A workbench vise has a hand crank at each end of its jaw, and each crank drives one screw. Distances are from the front face of a fixed bearing plate, 3 mm thick with a 10.5 mm hole.

- In front, the crank's hub begins 2 mm from the plate. It has a 10.2 mm bore, 32 mm deep, and a 4 mm cross pin 16 mm ahead of the plate.
- Behind, a nut with a left-hand Tr12x3 thread, 12 mm long, travels with its centre from 73 to 188 mm.
- Nylon washers, 2 mm thick and 10.5 x 20 mm, run on both sides of the plate.
- Clamping pushes the screw forward with up to 850 N. The hand's torque is 1.44 Nm.
- It must not move endwise by more than about 1 mm.
- Sawdust and damp; greased at assembly. The yearly number is 100,000.

Clamping drives the screw toward the user, so it needs a shoulder behind the plate. A 16 mm collar, 4 mm thick, is upset on the rod, which is 10 mm thick there. On its washer 850 N is spread over 114 mm², or 7.5 MPa, which nylon bears. The collar leaves 0.8 mm of end play.

Ahead of the collar the rod stays plain. Washers, plate and crank slide on from the front, and a 4 mm cross hole, 18 mm from the end, takes the crank's pin. The nut comes on from the rear.

The screw is 250 mm long, with thread on the last 195 mm, which covers the nut's whole travel with some to spare at each end. At 100,000 a year the thread is rolled, not cut. Rolling lifts the crest to 12 mm from rod of about 10.4 mm, whose plain part is first reduced to 10 mm. S235 is soft enough to upset and roll, and zinc protects it.

The part in FreeCAD (millimetres):

```python
"""Lead screw. z = 0 is its front end, 34 mm ahead of the plate's front face, and z points to the rear."""

import FreeCAD as App
import Part
from FreeCAD import Vector

BEARING_T = 3
SCREW_D = 12
ROD_D = 10
SCREW_L = 250
THREAD_L = 195
PIN_D, CRANK_PIN_AT, SCREW_IN_HUB, THRUST_T, END_PLAY, SHOULDER_D, SHOULDER_T = 4, 14, 32, 2, 0.8, 16, 4
SCREW_PIN_AT = SCREW_IN_HUB - CRANK_PIN_AT
SHOULDER_AT = SCREW_IN_HUB + 2 * THRUST_T + BEARING_T + END_PLAY


def turned(*outline):
    """A solid of revolution about z from its (radius, z) corners."""
    points = [Vector(r, 0, z) for r, z in outline]
    face = Part.Face(Part.makePolygon(points + points[:1]))
    return face.revolve(Vector(0, 0, 0), Vector(0, 0, 1), 360)


def lead_screw_outline(thread_d=SCREW_D):
    """The upset shoulder takes the clamping force."""
    r, back, start = ROD_D / 2, SHOULDER_AT + SHOULDER_T, SCREW_L - THREAD_L
    return [(0, 0), (r - 0.5, 0), (r, 0.5), (r, SHOULDER_AT), (SHOULDER_D / 2, SHOULDER_AT), (SHOULDER_D / 2, back), (r, back), (r, start),
            (thread_d / 2, start + 1), (thread_d / 2, SCREW_L), (0, SCREW_L)]


pin_hole = Part.makeCylinder(PIN_D / 2, 2 * ROD_D, Vector(0, -ROD_D, SCREW_PIN_AT), Vector(0, 1, 0))
screw = turned(*lead_screw_outline()).cut(pin_hole)

result = screw
Part.show(result)
```
